In a robot's forearm a wire harness comes out of a deep tube. At the tube's mouth it has to be tied, and a sensor board has to stand where a hand can reach its plugs. Datum: the tube's axis, at its end face.

- The end face is a ring, 62 mm inside and 76 mm outside. It has two M3 threads at (±27.7, −20.1) mm.
- Another tube slides over the outside afterwards, so nothing may project beyond 76 mm. From 8 mm above the face that tube narrows to 71 mm inside.
- The harness, 8 mm thick, runs on the axis and is tied about 12 mm above the face. It can pull with 100 N.
- The board has two 3.2 mm holes at (±21, −14.5) mm and stands on 5 mm spacers. Its straight edge, toward the harness, lies at y = −9.5 mm.
- 1,000 a year.

There's no floor at the mouth of a tube, so the part spans it like a beam between the two threads. The strip is 7 mm wide, and its rounded ends stay inside a radius of 37.7 mm, just within the tube that slides over. The screws' heads reach out to 37 mm, but end 6 mm above the face, below the place where that tube narrows.

A pull of 100 N in the middle of the 55 mm span bends it to 100 × 55 / 4 / (7 × 3² / 6) = 131 MPa, plus some twist. The root of the tongue that holds the harness is 6 mm wide and 16.6 mm from the axis, and sees 100 × 16.6 / (6 × 3² / 6) = 184 MPa. S355, 3 mm thick, yields at 355 MPa.

From the strip's middle a tongue bends up to 20 mm. Its face lies 5.5 mm from the axis: half the harness and a 1.5 mm rubber pad. A wider head keeps the tie on. Two lugs reach toward the board's holes. They're tapped M3 through the sheet, since there's only air beneath them. The part is laser-cut, bent, tapped and zinc plated.

CAD program (build123d, mm):

```python
"""Cuff bridge. Holds the harness and the sensor board at the cuff's mouth, where a hand reaches them"""

import math
from collections import namedtuple
from dataclasses import dataclass, replace
from build123d import *

PITCH = {2.5: 0.45, 3: 0.5, 4: 0.7, 5: 0.8, 6: 1, 8: 1.25, 12: 1.75}
CLEAR = {2.5: 2.9, 3: 3.4, 4: 4.5, 5: 5.5, 6: 6.6, 8: 9, 12: 14}
DRILL_POINT = 140
BLUE_RING = 11
STEEL_RING = 5
GEAR_SEAT = BLUE_RING + STEEL_RING
MOTOR_FLOOR = 13
BEARING_WIDTH = 7
SEAL_WIDTH = 4
GEAR_GAP = 1
TRACK_STEP = 0.1  # the gear seal's track lies so far under the wave generator's seat, so that the hub passes clear of it
SHIELD = 11
ENCODER_LENGTH = 8
SNAP_RING = 1.5
SNAP_LAND = 2
SENSOR_SKIRT = 3.5
SPOKE_FLAT = 6
GEAR_RECESS = 2
SHIM = 0.15
WASHER_PLATE = 2
HUB_WASHERS = {6: (3.2, 5.5, 1.6), 8: (4.2, 7.5, 1.6)}  # ISO 7092, 300 HV: radii and thickness


@dataclass(frozen=True)
class Drive:
    """One size of joint drive: radii and lengths."""
    name: str
    ring: float  # blue and steel ring
    lobe: float
    lobe_angle: float
    lobe_turn: float
    mark: float  # where the zero marks meet, in degrees
    bore: float  # seat in the housing
    o_ring: float
    lip: float  # joint seal
    gear_size: int  # hat-type strain wave gear with crossed roller bearing
    ratio: int
    gear: float
    gear_bolts: float
    gear_screw: float
    gear_pilot: float
    race: float
    spline: float
    spline_bolts: float
    mesh: float
    brim: float
    race_length: float
    spline_length: float
    stator: float  # frameless motor
    stator_length: float
    air_gap: float
    rotor_seat: float
    barrel: float
    shield_screw: float
    plug: str
    notch: float
    journal: float  # hollow shaft and its bearings
    bearing: float
    front: float
    shaft_end: float
    gear_seal: float
    shaft_bore: float
    tube: float
    brake: float
    brake_length: float
    brake_screw: float
    encoder: float
    sensor_rim: float  # torque sensor
    sensor_height: float
    hub: float
    hub_bolts: float
    hub_screw: float
    hub_count: int
    spoke: float
    web: float  # of the driven link
    leads: float
    board_shift: float
    tongue: float
    tongue_width: float
    seat_depth: float  # of the housing's flange
    dowel: float

    race_top = property(lambda s: GEAR_SEAT + s.brim + s.race_length)
    gear_top = property(lambda s: s.race_top + s.spline_length)
    web_seat = property(lambda s: s.gear_top + s.sensor_height)
    hub_top = property(lambda s: s.web_seat - SHIM)
    web_top = property(lambda s: s.web_seat + s.web)
    stator_back = property(lambda s: MOTOR_FLOOR - 1 - s.stator_length)
    barrel_end = property(lambda s: s.stator_back - 3)
    shield_back = property(lambda s: s.barrel_end - SHIELD)
    brake_back = property(lambda s: s.shield_back - s.brake_length)
    back = property(lambda s: s.brake_back - ENCODER_LENGTH)
    shaft_back = property(lambda s: s.back + 1.8)
    shield_bolts = property(lambda s: s.barrel - 5)
    brake_bolts = property(lambda s: s.brake - s.brake_screw - 1)
    boss = property(lambda s: s.tube + 2)
    gauge = property(lambda s: (s.hub + s.sensor_rim) / 2)
    window_corner = property(lambda s: (s.sensor_rim - s.hub - SPOKE_FLAT) / 2)
    gear_cover = property(lambda s: s.sensor_rim + 1)
    disc_bottom = property(lambda s: s.gear_top + SENSOR_SKIRT)
    disc_top = property(lambda s: s.web_seat - 1)
    shaft_top = property(lambda s: s.gear_top - GEAR_RECESS + 1 + SEAL_WIDTH)
    track = property(lambda s: s.shaft_end - TRACK_STEP)
    track_foot = property(lambda s: s.gear_top - GEAR_RECESS)
    shoulder = property(lambda s: s.journal + 1.5)
    front_top = property(lambda s: s.front + BEARING_WIDTH)
    journal_top = property(lambda s: s.front_top - 0.3)
    nose = property(lambda s: s.front_top + SNAP_RING + SNAP_LAND)
    room = property(lambda s: s.gear + GEAR_GAP)
    hub_washer = property(lambda s: HUB_WASHERS.get(s.hub_screw, (WASHER_PLATE,))[-1])


MEDIUM = Drive("medium", ring=80, lobe=96, lobe_angle=30, lobe_turn=180, mark=-90, bore=59, o_ring=73.25, lip=73,
               gear_size=32, ratio=120, gear=71, gear_bolts=66, gear_screw=5, gear_pilot=57, race=58,
               spline=55, spline_bolts=50, mesh=41, brim=3.6, race_length=23.4, spline_length=15,
               stator=42.5, stator_length=31, air_gap=28, rotor_seat=22, barrel=53, shield_screw=4, plug="Micro-Fit 2x2", notch=11,
               journal=17.5, bearing=23.5, front=25, shaft_end=15, gear_seal=18.5, shaft_bore=12.5, tube=11.5,
               brake=36, brake_length=18, brake_screw=3, encoder=25,
               sensor_rim=44, sensor_height=15, hub=31.5, hub_bolts=25, hub_screw=6, hub_count=8, spoke=3.2,
               web=14, leads=38, board_shift=17, tongue=60, tongue_width=7.5, seat_depth=18, dowel=4)
SMALL = Drive("small", ring=62, lobe=70, lobe_angle=15, lobe_turn=0, mark=90, bore=37, o_ring=48.25, lip=47,
              gear_size=20, ratio=100, gear=45, gear_bolts=42, gear_screw=3, gear_pilot=36, race=37,
              spline=35, spline_bolts=31, mesh=25.5, brim=3, race_length=17.5, spline_length=8.5,
              stator=25, stator_length=25, air_gap=19, rotor_seat=15, barrel=36, shield_screw=3, plug="Micro-Fit 2x2", notch=11,
              journal=12.5, bearing=18.5, front=24, shaft_end=11, gear_seal=14, shaft_bore=9.25, tube=8.5,
              brake=26, brake_length=16, brake_screw=2.5, encoder=18,
              sensor_rim=27.2, sensor_height=13, hub=18, hub_bolts=14.5, hub_screw=4, hub_count=6, spoke=2.4,
              web=12, leads=25, board_shift=0, tongue=36, tongue_width=6, seat_depth=13, dowel=3)
ROLL = replace(SMALL, name="roll", o_ring=56.75, lip=57,  # axis 4: the small motor, with a gear whose bearing carries the forearm
               gear_size=25, gear=55, gear_bolts=51, gear_screw=4, gear_pilot=44, race=45.5,
               spline=43, spline_bolts=38.5, mesh=32, brim=3.3, race_length=20.7, spline_length=10, front=27,
               sensor_rim=34, sensor_height=19, hub=23.5, hub_bolts=18, hub_screw=6, hub_count=8, spoke=2,
               web=11, leads=25.4, tongue=20, seat_depth=15, dowel=4)
Dome = namedtuple("Dome", "ball cut lean height screw scoop pockets")
Housing = namedtuple("Housing", "dome side side_face side_turn foot foot_face foot_turn blend shift")
ELBOW = Housing(Dome(96, 30, 45, 55, 4, 6, ((5, 50), (95, 140), (185, 230), (275, 320))), MEDIUM, 80, 0, ROLL, 99, 90, (30, 18),
                (4, 0, -6))
CUFF_END = 186
SPIGOT_LENGTH = 100
CUFF_BRIDGE_BOLTS = 34.2
CUFF_BRIDGE_TURN = -36
CUFF_BRIDGE_WIDTH = 7
BOARD_HOLE = (21, -14.5)
BOARD_THICKNESS = 1.6
SPACER = 5
SHEET, BEND, TONGUE_EAR, TONGUE_HEAD, TONGUE_OFFSET = 3, 6, 1.5, 4, 5.5  # for a pull of 100 N on the harness
Holes = namedtuple("Holes", "face spots d depth kind pitch", defaults=("through", None))  # kind: through, blind, seat, tap, tap through, ream


class Screws(namedtuple("Screws", "face spots d length clamp standard", defaults=("ISO4762",))):
    """A set of screws: the face under their heads, and the length that they clamp."""

    def clear(self, frame=Location()):
        return Holes(frame * self.face, self.spots, CLEAR[self.d], self.clamp)

    def threads(self, frame=Location(), through=0):
        depth = through or round(self.length - self.clamp + 1.6 * PITCH[self.d], 1)
        return Holes(frame * self.face * above(-self.clamp), self.spots, self.d, depth, "tap through" if through else "tap")


def polar(r, angle):
    return r * math.cos(math.radians(angle)), r * math.sin(math.radians(angle))


def above(z):
    """A face that looks up."""
    return Pos(0, 0, z)


def traced(outline):
    """A turned outline as (radius, z, radius of the arc that ends there). A third number at a corner chamfers it or, if negative, rounds it."""
    path = []
    for before, here, after in zip(outline[-1:] + outline[:-1], outline, outline[1:] + outline[:1]):
        if len(here) == 2:
            path.append((*here, 0))
            continue
        corner = Vector(here[:2])
        back, on = ((Vector(other[:2]) - corner).normalized() for other in (before, after))
        leg = here[2] if here[2] > 0 else -here[2] / math.tan(math.radians(back.get_angle(on) / 2))
        start, end = corner + back * leg, corner + on * leg
        path += [(start.X, start.Y, 0), (end.X, end.Y, math.copysign(min(here[2], 0), back.cross(on).Z))]
    return path


def enclosed(path, plane):
    with BuildSketch(plane) as section:
        with BuildLine():
            for start, end in zip(path[-1:] + path[:-1], path):
                if end[2]:
                    RadiusArc(start[:2], end[:2], end[2])
                else:
                    Line(start[:2], end[:2])
        make_face()
    return section.sketch


def profile(outline, plane):
    return enclosed(traced(outline), plane)


def turned(outline, mode=Mode.ADD, at=Location()):
    """Revolves an outline of (radius, z) about the z axis of at."""
    plane = Plane(at)
    return revolve(profile(outline, Plane(plane.origin, x_dir=plane.x_dir, z_dir=-plane.y_dir)), Axis(plane.origin, plane.z_dir), mode=mode)


def pitch_of(holes):
    return holes.pitch or PITCH[holes.d]


def drilled(holes):
    """Diameter and full depth of the drill that opens these holes."""
    if holes.kind.startswith("tap"):
        return round(holes.d - pitch_of(holes), 2), holes.depth + 2 * pitch_of(holes) * (holes.kind == "tap")
    return (round(holes.d - 0.2, 1), holes.depth + 1) if holes.kind == "ream" else (holes.d, holes.depth)


def drill(*sets):
    """Cuts sets of holes into the piece that is being built."""
    for holes in sets:
        core, deep = drilled(holes)
        floor = [(0, -holes.depth)]
        if holes.kind in ("tap", "ream", "blind"):
            floor = [(core / 2, -holes.depth), (core / 2, -deep)] * (holes.kind != "blind")
            floor += [(0, -deep - core / 2 / math.tan(math.radians(DRILL_POINT / 2)))]
        cutter = turned([(0, 0), (holes.d / 2, 0), (holes.d / 2, -holes.depth), *floor], Mode.PRIVATE)
        add([holes.face * Pos(*spot) * cutter for spot in holes.spots], mode=Mode.SUBTRACT)


def bracket_seat(s):
    """Where the harness bracket and the sensor board stand: on the link's web, or on the mouth of the deep cuff."""
    return CUFF_END + SPIGOT_LENGTH - ELBOW.foot_face if s is ROLL else s.web_top


def board_screws(s):
    stack = SPACER + BOARD_THICKNESS
    return Screws(above(bracket_seat(s) + SHEET + stack), [(side * BOARD_HOLE[0], BOARD_HOLE[1] - s.board_shift) for side in (1, -1)], 3,
                  *((10, stack) if s is ROLL else (14, stack + SHEET)))


Tongue = namedtuple("Tongue", "root angle length width")  # root: under the sheet where the bend starts, with y along the tongue


def link_tongue(s):
    return Tongue(Pos(0, -TONGUE_OFFSET - BEND - SHEET), 90, s.tongue - BEND - SHEET, s.tongue_width)


def tongue_face(t):
    """The outer face of a tongue, where its bend ends."""
    return t.root * above(BEND + SHEET) * Rot(t.angle, 0, 0) * above(-BEND - SHEET)


def tongue_sketch(length, width):
    """A head keeps the cable tie on."""
    with BuildSketch() as outline:
        Rectangle(width, length - 1, align=(Align.CENTER, Align.MIN))
        with Locations((0, length - TONGUE_HEAD / 2)):
            RectangleRounded(width + 2 * TONGUE_EAR, TONGUE_HEAD, 1)
    return outline.sketch


def tongue(t):
    """Bends a tongue up from a sheet."""
    with BuildSketch(Plane(t.root * Rot(90, 0, 0))) as section:
        Rectangle(t.width, SHEET, align=(Align.CENTER, Align.MIN))
    revolve(section.sketch, Axis((t.root * above(BEND + SHEET)).position, Plane(t.root).x_dir), t.angle)
    extrude(tongue_face(t) * tongue_sketch(t.length, t.width), SHEET)


CUFF_BRIDGE_SCREWS = Screws(above(SHEET), [polar(CUFF_BRIDGE_BOLTS, turn) for turn in (CUFF_BRIDGE_TURN, 180 - CUFF_BRIDGE_TURN)], 3, 8,
                            SHEET)


def cuff_bridge_strip():
    spots = CUFF_BRIDGE_SCREWS.spots
    with BuildSketch() as strip:
        SlotCenterPoint((0, spots[0][1]), spots[0], CUFF_BRIDGE_WIDTH)
        with Locations(*board_screws(ROLL).spots):
            SlotCenterPoint((0, -2), (0, 0), CUFF_BRIDGE_WIDTH + 1)
        with Locations((0, -TONGUE_OFFSET - BEND - SHEET)):
            Rectangle(ROLL.tongue_width, CUFF_BRIDGE_WIDTH, align=(Align.CENTER, Align.MAX))
        with Locations(*spots):
            Circle(CLEAR[CUFF_BRIDGE_SCREWS.d] / 2, mode=Mode.SUBTRACT)
    return strip.sketch


def cuff_bridge_threads():
    return board_screws(ROLL).threads(above(-bracket_seat(ROLL)), through=SHEET)


with BuildPart() as bridge:
    extrude(cuff_bridge_strip(), SHEET)
    tongue(link_tongue(ROLL))
    drill(cuff_bridge_threads())

result = bridge.part
```
